- Closes the back of a crib's bed; 1,000 a year. Heights are from the floor, lengths from the bed's middle.
- End panels: inner faces at ±607 mm. M6 bolts at 360 and 875 mm reach 29 mm in; an 8 mm dowel sits at 620 mm.
- Rim at 975 mm. Openings must be 45 to 65 mm wide (EN 716).
- Inner face: a wooden rail 30 mm high, its top at 358 mm, brings up to 300 N from the mattress base on four screws at ±160 and ±480 mm.
- Outer face: a canopy pole at the middle, with an M8 T-nut at 430 mm and a bracket with screws at ±22 mm, height 945 mm.
- A mobile grips the rim at 112 mm, with an M6 T-nut at 957 mm.
- Padding is tied by tapes 6 mm wide at ±300 mm, height 568 mm.
- Push: 250 N outward at the middle of the rim.

One 18 mm MDF board, 1,214 x 648 mm, does the work of a frame and bars. It is routed from both faces, and its ends are drilled in a jig.

Six curved slots run from 604 to 916 mm. Below them 277 mm stays solid for the wooden rail, the pole's nut and the lower bolts. Above them a 59 mm rail takes the bracket and the mobile. That rail alone would see 250 x 1,214 / 4 / 3,186 = 24 MPa, too near MDF's strength, so the posts between the slots must pass load down to the solid part. This is to be tested.

The slots measure 47 to 65 mm. Between the two middle ones the board stays whole: a small shield-shaped window there, under the top rail, would narrow to 34 mm at its sides and miss the 45 mm limit by 11 mm.

Barrel nuts sit 22 mm from the ends in blind holes from the inner face, so they don't show from behind. The tapes pass through pairs of 6.6 mm holes, 20 mm apart.

The part in FreeCAD (millimetres):

```python
"""Rear side, lying on its outer face; y is the height over the floor."""

import FreeCAD as App
import Part
from FreeCAD import Vector

SIDES = (-1, 1)
BOARD, EDGE_R = 18, 3
LENGTH = 1250
INSIDE = LENGTH / 2 - BOARD  # x of the ends' inner faces
RIM, APRON_LOW = 975, 327
REAR_BOLTS, REAR_DOWEL = (360, 875), 620
BARREL_IN = 22  # barrel nuts from the panel's end
LEDGER, LEDGER_TOP = (1100, 20, 30), 358  # the bed is 605 deep over its base, and EN 716 asks 600
LEDGER_SCREWS = (-480, -160, 160, 480)
TIE_PITCH = 20
TIE_HOLE = 6.6
SIDE_TIES = (-300, 300)
DROP, RAIL, NECK, SLOT_R = (1148, 430), 59, 115, 8
SLOTS = [((122, 162, 70), (187, 219, 135)), ((266, 307, 266), (326, 367, 326)), ((405, 446, 405), (465, 506, 465))]
CENTRE_KNEE = 132  # the outer edge of the slots round the centre field turns down lower, so that they stay 45 wide (EN 716)
DROP_Z = RIM - DROP[1] / 2
LATCH_Z = 568
POLE_BOLT = 430
BRACKET_Z = 945
BRACKET_SCREW = 22
MOBILE_X = 112
JAW_SCREW_DOWN = 18


def slot_pattern(slots):
    """The curved slots, mirrored about the round centre field, over which the board stays whole."""
    top = DROP[1] / 2 - RAIL
    pattern = []
    for k, (inner, outer) in enumerate(slots):
        knee = NECK if k else CENTRE_KNEE
        upper = Part.makePolygon([
            Vector(outer[0], NECK, 0),
            Vector(outer[0], top, 0),
            Vector(inner[0], top, 0),
            Vector(inner[0], NECK, 0),
        ])
        inner_arc = Part.Arc(Vector(inner[0], NECK, 0), Vector(inner[1], 0, 0), Vector(inner[2], -NECK, 0)).toShape()
        lower = Part.makePolygon([
            Vector(inner[2], -NECK, 0),
            Vector(inner[2], -top, 0),
            Vector(outer[2], -top, 0),
            Vector(outer[2], -knee, 0),
        ])
        outer_arc = Part.Arc(Vector(outer[2], -knee, 0), Vector(outer[1], 0, 0), Vector(outer[0], NECK, 0)).toShape()
        outline = Part.Wire(upper.Edges + [inner_arc] + lower.Edges + [outer_arc])
        slot = Part.Face(outline).extrude(Vector(0, 0, BOARD))
        slot = slot.makeFillet(SLOT_R, [e for e in slot.Edges if e.BoundBox.ZLength > BOARD / 2])
        pattern += [slot, slot.mirror(Vector(0, 0, 0), Vector(1, 0, 0))]
    return [slot.translated(Vector(0, DROP_Z, 0)) for slot in pattern]


def hole(x, y, diameter, depth=BOARD):
    """A hole down from the inner face."""
    return Part.makeCylinder(diameter / 2, depth, Vector(x, y, BOARD - depth))


part = Part.makeBox(2 * INSIDE, RIM - APRON_LOW, BOARD, Vector(-INSIDE, APRON_LOW, 0))
part = part.cut(slot_pattern(SLOTS))

# the edges round the board's two faces, but not at its ends
rounded = [
    e for e in part.Edges
    if e.BoundBox.ZLength < BOARD / 2 and abs(e.CenterOfMass.x) < INSIDE - 1
]
part = part.makeFillet(EDGE_R, rounded)

holes = []
for s in SIDES:  # bolts and dowels
    inward = Vector(-s, 0, 0)
    holes += [Part.makeCylinder(3.3, 36, Vector(s * INSIDE, z, BOARD / 2), inward) for z in REAR_BOLTS]
    holes.append(Part.makeCylinder(4, 19, Vector(s * INSIDE, REAR_DOWEL, BOARD / 2), inward))

# barrel nuts
holes += [hole(s * (INSIDE - BARREL_IN), z, 10, 15) for s in SIDES for z in REAR_BOLTS]
holes += [hole(x, LEDGER_TOP - LEDGER[2] / 2, 2.8, 15.5) for x in LEDGER_SCREWS]
holes += [hole(x + s * TIE_PITCH / 2, LATCH_Z, TIE_HOLE) for x in SIDE_TIES for s in SIDES]
# the T-nuts of pole and mobile
holes.append(hole(0, POLE_BOLT, 10))
holes.append(hole(MOBILE_X, RIM - JAW_SCREW_DOWN, 8))

# the pole's bracket, screwed to the outer face
bracket_screws = [Part.makeCylinder(1.25, 15, Vector(s * BRACKET_SCREW, BRACKET_Z, 0)) for s in SIDES]

result = part.cut(holes + bracket_screws)
Part.show(result)
```
